Five contacts are pushed into a charging socket from behind; this piece keeps them there. Datum: socket axis, y up, z forward; mm.

- Socket body: back at z −15, bosses for 2.9 tapping screws at (±20, ±13). Posts stand round the contacts, 10.2 across at the pilots and 13.7 at the others.
- Mains contacts at (±16, 0) and earth at (0, 0): shoulders 10.5 across, crimp barrels 5.8 across and 11 long behind them.
- Pilots at (±8, 11.2): shoulders 7, barrels 3 across and 8 long.
- Shoulders end at z −15, but earth must sit 1.5 further forward.
- Three 6 mm² wires, a bundle 10 across, are tied near (36, −13), z −51. Their pull must not reach the crimps.
- The housing's rear wall is at z −67.

Plugging in pushes the contacts back with about 65 N in all. Lines carry 230 V, pilots low voltage: keep a long surface path between them. Up to 64 °C. Yearly need: 20,000.

It touches live contacts that run warm, so the plastic is flame-retardant, glass-filled PBT, injection moulded.

The base is a disc 56 across and 2.5 thick, held by four screws. It bears on the contacts' shoulders and takes the 65 N. A raised ring, 1.5 high, sets the earth contact forward, so earth needs no contact of its own.

Behind the disc, five shrouds 12 long cover the crimps; the longest barrel ends 3.5 inside. In front, a cup 5 high surrounds each pilot's post. A surface leak to the mains must climb over its wall, about 10 mm more path.

An arm beside the disc goes back to z −46 and ends in a tongue 13 wide with two notches. A cable tie in them holds the power wires, so a tug loads the arm and not the crimps. The arm is cranked and leans by 3.5°, so that a stepped parting releases it without a slide.

CAD program (build123d, mm):

```python
"""Retainer."""

from math import radians, tan
from build123d import *

WALL = 2.8
DRAFT = 1
COVE_R, ROOT_R = WALL / 2, WALL / 4  # the arm's inside corners, and the edges of its tongue's rear face
TAP_CLEAR = 3.2
POWER_TUBE, PILOT_TUBE, FINE_DRAFT = 13.8, 9.3, 0.6
PE_AT, L1_AT, N_AT, PP_AT, CP_AT = (0, 0), (16, 0), (-16, 0), (8, 11.2), (-8, 11.2)  # from the front, L1 and PP lie on the right
EARTH_AT = [PE_AT]
POWER_AT = [L1_AT, N_AT]
PILOT_AT = [PP_AT, CP_AT]
SOCKET_BACK_Z, RETAINER_R, RETAINER_T, SHROUD_L, CUP_H = -15, 28, 2.5, 12, 5
RETAINER_SCREWS = [(x, y) for x in (-20, 20) for y in (-13, 13)]
ARM, ARM_R, ARM_W, ARM_T, ARM_Z, ARM_LEAN = Rot(0, 0, -20), (32, 45), 14, 3, -46, 3.5  # the power wires are tied to it
TIE_R, TIE_NOTCH = 38.5, 5.5
SHOULDER_T = 2
EARTH_LEAD = 1.5
SHOULDER_Z = SOCKET_BACK_Z + SHOULDER_T
POWER = dict(pin=6, sleeve=8.5, bore=5.7, relief=6.3, land=4, depth=23, slit=0.8, finger=20, shoulder=10.5, barrel=5.8, tail=11, wire=3.6, length=34.3, mm2=6, amps=32)
PILOT = dict(pin=3, sleeve=5, bore=2.8, relief=0, land=0, depth=24, slit=0.5, finger=23, shoulder=7, barrel=3, tail=8, wire=1.2, length=26.3, mm2=0.5, amps=2)
CONTACTS = [(POWER, EARTH_AT, POWER_TUBE, SHOULDER_Z + EARTH_LEAD), (POWER, POWER_AT, POWER_TUBE, SHOULDER_Z), (PILOT, PILOT_AT, PILOT_TUBE, SHOULDER_Z)]
BASE = (Align.CENTER, Align.CENTER, Align.MIN)
CUT = Mode.SUBTRACT


def oblong(x0, y0, x1, y1, corner=0):
    with BuildSketch() as plan:
        with Locations(((x0 + x1) / 2, (y0 + y1) / 2)):
            Rectangle(x1 - x0, y1 - y0)
        if corner:
            fillet(plan.vertices(), corner)
    return plan.face()


def drafted(face, z0, z1, draft=DRAFT):
    """The face at z0, drawn to z1 and narrowing on the way (widening with a negative draft)."""
    face = face if face.normal_at().Z > 0 else -face
    solid = Solid.extrude(face, (0, 0, abs(z1 - z0)))
    if draft:
        sides = [f for f in solid.faces() if abs(f.normal_at().Z) < 0.5]
        solid = solid.draft(sides, Plane.XY, draft)
    return Pos(0, 0, z0) * (solid if z1 > z0 else solid.mirror(Plane.XY))


def post(d, z0, z1, draft=DRAFT, mode=Mode.ADD):
    """A boss or a cored hole at each current place: d across at z0, narrowing toward z1."""
    with Locations(Location((0, 0, z0), (0 if z1 > z0 else 180, 0, 0))):
        if draft:
            Cone(d / 2, d / 2 - abs(z1 - z0) * tan(radians(draft)), abs(z1 - z0), align=BASE, mode=mode)
        else:
            Cylinder(d / 2, abs(z1 - z0), align=BASE, mode=mode)


def edges_at(part, z):
    return part.edges().filter_by(Plane.XY).filter_by_position(Axis.Z, z - 0.01, z + 0.01)


def arm_rooms():
    """The rooms on the two sides of the retainer's cranked arm: in front of its tongue, and behind its foot."""
    top = ARM_R[0] - ARM_T + (SOCKET_BACK_Z - ARM_Z) * tan(radians(ARM_LEAN))
    under = drafted(oblong(ARM_R[0], -ARM_W, ARM_R[1] + ARM_W / 2, ARM_W), SOCKET_BACK_Z, ARM_Z + RETAINER_T, ARM_LEAN)
    over = drafted(oblong(0, -ARM_W, top, ARM_W), ARM_Z, SOCKET_BACK_Z - RETAINER_T, ARM_LEAN)
    return [ARM * room.fillet(COVE_R, room.edges().group_by(Axis.Z)[end]) for room, end in ((under, 0), (over, -1))]


back = SOCKET_BACK_Z - RETAINER_T
with BuildPart() as retainer:
    with Locations(ARM):  # a tie in the tongue's notches keeps the pull of the power wires off their crimps
        add(drafted(oblong(RETAINER_R - 5, -ARM_W / 2, ARM_R[1], ARM_W / 2, 1.5), SOCKET_BACK_Z, ARM_Z))
        with Locations((TIE_R, -ARM_W / 2), (TIE_R, ARM_W / 2)):
            post(TIE_NOTCH, ARM_Z, ARM_Z + RETAINER_T, DRAFT, CUT)
    add(arm_rooms(), mode=CUT)
    fillet(edges_at(retainer, ARM_Z), ROOT_R)
    post(2 * RETAINER_R, SOCKET_BACK_Z, back)
    with Locations(*PILOT_AT):  # cups overlap the body's posts: 15 mm of creepage from the pilots to the mains
        post(13, SOCKET_BACK_Z, SOCKET_BACK_Z + CUP_H, FINE_DRAFT)
        post(10.4, SOCKET_BACK_Z, SOCKET_BACK_Z + CUP_H, -FINE_DRAFT, CUT)
    with Locations(PE_AT):  # sets the earth contact forward
        post(POWER["shoulder"], SOCKET_BACK_Z, SOCKET_BACK_Z + EARTH_LEAD)
    for c, places, _, shoulder in CONTACTS:  # shrouds cover the crimps
        with Locations(*places):
            post(c["barrel"] + 4.6, back, back - SHROUD_L)
            post(c["barrel"] + 0.5, shoulder - SHOULDER_T, back - SHROUD_L, -FINE_DRAFT, CUT)
    with Locations(*RETAINER_SCREWS):
        post(TAP_CLEAR, SOCKET_BACK_Z, back, 0, CUT)

result = retainer.part
```
